When a sprung carriage reaches the top of its float, this piece cushions the stop between the carriage's lower block and a fixed flange above it. Taking the float's axis and the block's top face as datum, a skirt 35 mm across slides through a bush of 39 mm outside diameter that ends flush with the face, the flange is 50 mm across with its underside 30 mm up in mid float, and two bores 41 mm wide at the mouth lie 52 mm to each side and must stay clear. At least 25 mm of upward travel has to remain, the spring can hold the stop shut with 485 N, and 30 are needed a year for a dry indoor machine.

Of the 30 mm under the flange, 25 belong to the travel, so the buffer is 5 mm thick, a stock thickness of natural rubber sheet. It is a flat ring, laser cut, with no mould.

The 40 mm bore clears the bush by 0.5 mm all round, so the rubber never touches the sliding skirt. The outside is 56 mm, which reaches 3 mm past the flange and still leaves about 3.5 mm to the mouths of the two side bores.

The flange presses on the ring between 40 and 50 mm diameter, 707 mm². At 485 N that is 0.7 MPa, moderate for natural rubber. The flat underside gives a full face for glue.

The part in build123d (millimetres):

```python
"""Rise buffer."""

import math
from build123d import *

PELVIS_BUFFER = 5
PELVIS_BUSH = (35.08, 39, 30)
Z = Vector(0, 0, 1)


def path(points, shift=0.0, closed=True):
    """Lines and arcs through corners (x, y, radius), moved to their left by shift."""
    count, spans = len(points), []
    for k, (x, y, *radius) in enumerate(points):
        here = Vector(x, y)
        before = (here - Vector(*points[k - 1][:2])).normalized()
        after = (Vector(*points[(k + 1) % count][:2]) - here).normalized()
        if not closed and k in (0, count - 1):
            before = after = after if k == 0 else before
        turn = math.atan2(before.cross(after).Z, before.dot(after))
        left = Z.cross(before + after).normalized()
        here += left * (shift / math.cos(turn / 2))
        r = radius[0] - shift * math.copysign(1, turn) if radius else 0
        reach = r * math.tan(abs(turn) / 2)
        spans.append((here - before * reach, here + left * math.copysign(r / math.cos(turn / 2) - r, turn), here + after * reach))
    edges = []
    for k, (start, middle, end) in enumerate(spans):
        if (end - start).length > 1e-6:
            edges.append(Edge.make_three_point_arc(start, middle, end))
        onward = spans[(k + 1) % count][0]
        if (closed or k < count - 1) and (onward - end).length > 1e-6:
            edges.append(Edge.make_line(end, onward))
    return edges


def outline(points, inset=0.0):
    """A sketch through corners (x, y, radius), listed anticlockwise."""
    return Face(Wire(path(points, inset)))


def turned(profile, mode=Mode.ADD, at=(0, 0, 0)):
    """A body of revolution about z, from corners (radius, z)."""
    revolve(Pos(at) * (Plane.XZ * outline(profile)), Axis(at, Z), mode=mode)


def ring(bore, outside, z0, z1, edge=0.0):
    r, R = bore / 2, outside / 2
    turned([(r, z0), (R - edge, z0), (R, z0 + edge), (R, z1 - edge), (R - edge, z1), (r, z1)] if edge else [(r, z0), (R, z0), (R, z1), (r, z1)])


bore = PELVIS_BUSH[1] + 1
outside = 56
length = PELVIS_BUFFER
edge = 0.0

with BuildPart() as part:
    ring(bore, outside, 0, length, edge)

result = part.part
```
